This is the face on which a dispensing robot's vertical slide carries its syringe holder or another tool of up to 3 kg, centred 30 mm in front of it. Positions count from the middle of the slide: the slide offers eight M5 threads at ±47.5 mm across and ±19 and ±57 mm in height, on two pads between 41.5 and 55 mm from the centre line, and two 4 mm pins at ±49.5 mm across. The syringe holder needs M4 threads on the centre line, 108 and 128 mm below the middle, and the needle must not shift noticeably under the tool's weight; 400 plates are made a year.

The holder's threads lie well below the slide's lowest screws, so the plate has to hang down as a stiff tongue. It is 112 x 212 mm, milled from 8 mm 6061 and anodised. It ends 11 mm below the lower M4 thread.

The tool's 30 N acts 34 mm from the plate's middle plane, a moment of about 1 N m. Over the 61 mm from the last M5 screws to the middle of the holder's threads, the plate bends 1,020 x 61² / (2 x 69,000 x 4,780) = 0.006 mm. The needle's tip hangs 70 mm below the middle of those threads, and the plate's slope there, 1,020 x 61 / (69,000 x 4,780) = 0.00019, carries it another 0.013 mm. It shifts 0.019 mm in all, which doesn't show beside a needle 0.9 mm thick.

The eight M5 heads sit in counterbores 4.5 mm deep, which leave 3.5 mm of plate beneath them and the heads 0.5 mm proud. A small chamfer breaks each counterbore's edge. The pin holes are reamed from the back and stay blind, so the front is unbroken there. They put the plate back in the same place after it has been removed.

The model, in CadQuery:

```python
"""Tool plate. y counts from the middle of the slide."""

import cadquery as cq

BOTH = (-1, 1)
CLEAR = {3: 3.4, 4: 4.5, 5: 5.5, 6: 6.6, 8: 9}
SINK = {3: 6.2, 4: 8, 5: 9.5, 6: 11}
DOWEL_L = 10
DOWEL_SLIP = 4.02
DOWEL_PILOT = 3.8
DOWEL_SEAT = DOWEL_L / 2 + 0.3
SLIDE_Z = 388
PLATE_W, PLATE_Z, PLATE_R, PLATE_SCREWS, PLATE_SUNK, PLATE_CHAMFER = 112, (249, 461), 5, (95, 38), 4.5, 0.5
PLATE_T = 8
HOLDER_SCREW_Z = (260, 280)

TOOL_SCREWS = [(s * PLATE_SCREWS[0] / 2, PLATE_SCREWS[1] * (k - 1.5)) for s in BOTH for k in range(4)]
TOOL_DOWELS = [(s * (PLATE_SCREWS[0] / 2 + 2), 0) for s in BOTH]

plate = (
    cq.Workplane("XY")
    .center(0, sum(PLATE_Z) / 2 - SLIDE_Z)
    .rect(PLATE_W, PLATE_Z[1] - PLATE_Z[0])
    .extrude(PLATE_T)
    .edges("|Z")
    .fillet(PLATE_R)
)

# Counterbored tool screws, with chamfered rims
plate = (
    plate.faces(">Z")
    .workplane(origin=(0, 0, 0))
    .pushPoints(TOOL_SCREWS)
    .cboreHole(CLEAR[5], SINK[5], PLATE_SUNK)
    .faces(">Z")
    .edges("%CIRCLE")
    .edges(cq.selectors.RadiusNthSelector(0))
    .chamfer(PLATE_CHAMFER)
)

# Dowel holes. The hole takes half the pin and its pilot goes deeper.
plate = (
    plate.faces("<Z")
    .workplane(origin=(0, 0, 0))
    .pushPoints(TOOL_DOWELS)
    .cboreHole(DOWEL_PILOT, DOWEL_SLIP, DOWEL_SEAT, DOWEL_SEAT + 0.9)
)

# Tapped M4 holes for the holder
plate = (
    plate.faces(">Z")
    .workplane(origin=(0, 0, 0))
    .pushPoints([(0, z - SLIDE_Z) for z in HOLDER_SCREW_Z])
    .hole(4)
)

result = plate
```
